A planet gear in a wheel hub turns on a 6200 ball bearing (10 × 30 × 9 mm, inner ring 16.4 mm across). This part holds that bearing's inner ring on a fixed steel carrier.

With z = 0 on the carrier's face, the carrier goes back 11 mm and has a 12 mm through hole. The bearing lies from 2 to 11 mm in front of the face, flush with the gear's near side. Gear and outer ring turn and must not touch anything that stands still.

The gear is pushed the same way by both its mates, 465 N each, so 930 N acts across the gear's middle, 8.5 mm in front of the face, in either direction. Greased, closed hub. 120 a year.

The load hangs 8.5 mm off the carrier, so this is a short stub in bending. I turn it from C45 bar in one piece with three diameters.

- **Seat:** 10.01 mm, 9 mm long. The inner ring stands still under a load that reverses with the drive, and the slight press keeps it from creeping.
- **Collar:** 15 mm across and 2 mm thick. It sets the gear's distance from the carrier. It stays inside the inner ring's 16.4 mm, so it touches nothing that turns.
- **Shank:** 11.96 mm through the full 11 mm of carrier. The 0.04 mm of play is for retaining compound.

The weakest section is the seat's root: 930 N × 6.5 mm = 6.0 N m on 98 mm³, about 61 MPa. C45 needs no hardening for that.

The part in build123d (millimetres):

```python
"""Planet pin. Here the carrier's face is at z = 29: the shank goes up from it, and the collar and seat go down."""

from dataclasses import dataclass
from build123d import *

LEAD = 0.5  # lead-in chamfer
SLIP = 0.04
K6 = 0.01


@dataclass(frozen=True)
class Bearing:
    name: str
    bore: float
    outside: float
    width: float
    split: float  # outside of the inner ring


B6200 = Bearing("6200", 10, 30, 9, 16.4)
SUN_Z = 14
PLANET_W = 13
CARRIER_Z = 29
CARRIER_T = 11


def outline(*corners):
    """A sketch through corners (u, v); a third number chamfers the corner, or rounds it if negative."""
    with BuildSketch(mode=Mode.PRIVATE) as sketch:
        Polygon(*[c[:2] for c in corners], align=None)
        for u, v, size in (c for c in corners if len(c) == 3):
            corner = sketch.vertices().sort_by_distance((u, v, 0))[0]
            chamfer(corner, size) if size > 0 else fillet(corner, -size)
    return sketch.sketch


def spin(*corners, mode=Mode.ADD):
    """Revolves a half section (radius, z) about Z."""
    revolve(Plane.XZ * outline(*corners), Axis.Z, mode=mode)


seat, shank, top = (B6200.bore + K6) / 2, (12 - SLIP) / 2, CARRIER_Z + CARRIER_T
with BuildPart() as part:
    spin((0, SUN_Z + PLANET_W - B6200.width), (seat, SUN_Z + PLANET_W - B6200.width, LEAD), (seat, SUN_Z + PLANET_W), (7.5, SUN_Z + PLANET_W), (7.5, CARRIER_Z), (shank, CARRIER_Z), (shank, top, LEAD), (0, top))

result = part.part
```
